- Keeps rain from passing between a touch screen and the steel plate in which it is mounted, on an outdoor charger.
- Datum: the middle of the screen.
- The plate's opening is 231 x 133 mm with corners of 3.5 mm radius. The screen's glass, 230 x 132 mm, passes through it from behind.
- Behind the plate, the screen's flange reaches 135 mm sideways and 82 mm up and down. Four round pads on it, 8 mm across, touch the plate and hold the flange 2 mm away. They stand 128 mm sideways and 60 mm up and down from the middle.
- The seal lies in that 2 mm gap. It shouldn't show from the front, and must not get under the pads.
- No motion once fitted. -25 to 45 °C.
- One per charger, 800 a year.

The gap is set by the screen's own pads, so the seal only has to be thicker than 2 mm and soft. I chose self-adhesive EPDM foam of 3 mm. When the pads touch the plate, it is squeezed by 1 mm, a third of its thickness. Tightening harder can't crush it further.

The ring is 5 mm wide. Its inner edge matches the plate's opening, 231 x 133 mm with 3.5 mm corners, so it stays out of sight and clear of the glass by 0.5 mm. Outside it measures 241 x 143 mm. That leaves 3.5 mm to the pads at each side, and the flange covers the ring all round.

A steel-rule die cuts both outlines in one stroke. The ring has no joint that could leak. The adhesive holds it in place while the screen is offered up from behind.

CAD program (FreeCAD, mm):

```python
"""Screen gasket."""

import FreeCAD as App
import Part
from FreeCAD import Vector

SEAL_W = 5
SEAL_T = 3
SCREEN_GLASS = (230, 132)


def slab(w, h, t, r):
    box = Part.makeBox(w, h, t, Vector(-w / 2, -h / 2, 0))
    corners = [e for e in box.Edges if e.BoundBox.ZLength > t / 2]
    return box.makeFillet(r, corners)


def make_window_gasket(w, h, r):
    outer = slab(w + 2 * SEAL_W, h + 2 * SEAL_W, SEAL_T, r + SEAL_W)
    window = slab(w, h, SEAL_T, r)
    return outer.cut(window)


result = make_window_gasket(SCREEN_GLASS[0] + 1, SCREEN_GLASS[1] + 1, 3.5)
Part.show(result)
```
